A guard rod under a powered lid hangs on two sheet levers. When something lifts the rod, a pin on each lever must let go of a microswitch. I need that pin.

All distances run inward from the lever's outer face, along the pin's axis.
- Lever: 1.5 mm thick, with a reamed Ø2.5 hole. The pin stays in it for good.
- Outside the lever, a cover sheet stands 0.95 mm away.
- Lid arm: from 2.45 to 5.25 mm, with a Ø5.5 hole. At rest the pin lies on the floor of this hole, 1.0 mm below the axis, with about 1.1 N.
- Switch plunger: from 7.05 to 9.85 mm. At rest the pin holds it down to 1.0 mm below the axis, against 0.25 N.
- The pin goes in from outside, through lever and arm, and rises 1.45 mm when it trips.

Dry, indoors; 300 a year.

Forces are about 1 N, so position matters here and strength doesn't. The pin is turned in one clamping from stainless 303, which cuts well and doesn't rust against the arm.

Both the hole's floor and the plunger lie 1.0 mm below the axis, so the shank is Ø2. It ends 10 mm in and so covers the plunger's width. A 0.2 mm chamfer at the tip helps it through the holes.

Under the head is a seat of Ø2.53, as long as the lever is thick. It is pressed into the Ø2.5 hole with 0.03 mm of grip. A short cone leads from shank to seat and starts the press straight.

The head, Ø5 × 0.5 mm, sets the depth: it is pressed in until it touches the lever. It leaves 0.45 mm to the cover sheet. If the press fit ever loosened, the sheet would stop the head after that distance, and the pin would still be in its lever.

CAD program (FreeCAD, mm):

```python
"""Trip pin."""

import FreeCAD as App
import Part
from FreeCAD import Vector

BAIL_TAB_T = 1.5
TRIP_PIN = (2, 10)
TRIP_SEAT_D, TRIP_GRIP, TRIP_HEAD = 2.5, 0.03, (5, 0.5)  # the pin's head seats on the lever, and the cover sheet behind it keeps it in


def turned(profile):
    """Revolves (radius, z) points about z."""
    points = [Vector(r, 0, z) for r, z in profile]
    outline = Part.Face(Part.makePolygon(points + points[:1]))
    return outline.revolve(Vector(0, 0, 0), Vector(0, 0, 1), 360)


def trip_pin_profile():
    """From the tip; z = 0 under the head."""
    (d, length), (head_d, head_t), seat = TRIP_PIN, TRIP_HEAD, (TRIP_SEAT_D + TRIP_GRIP) / 2
    return [(0, length), (d / 2 - 0.2, length), (d / 2, length - 0.2), (d / 2, BAIL_TAB_T + 0.5), (seat, BAIL_TAB_T), (seat, 0), (head_d / 2, 0), (head_d / 2, -head_t), (0, -head_t)]


pin = turned(trip_pin_profile())

result = pin
Part.show(result)
```
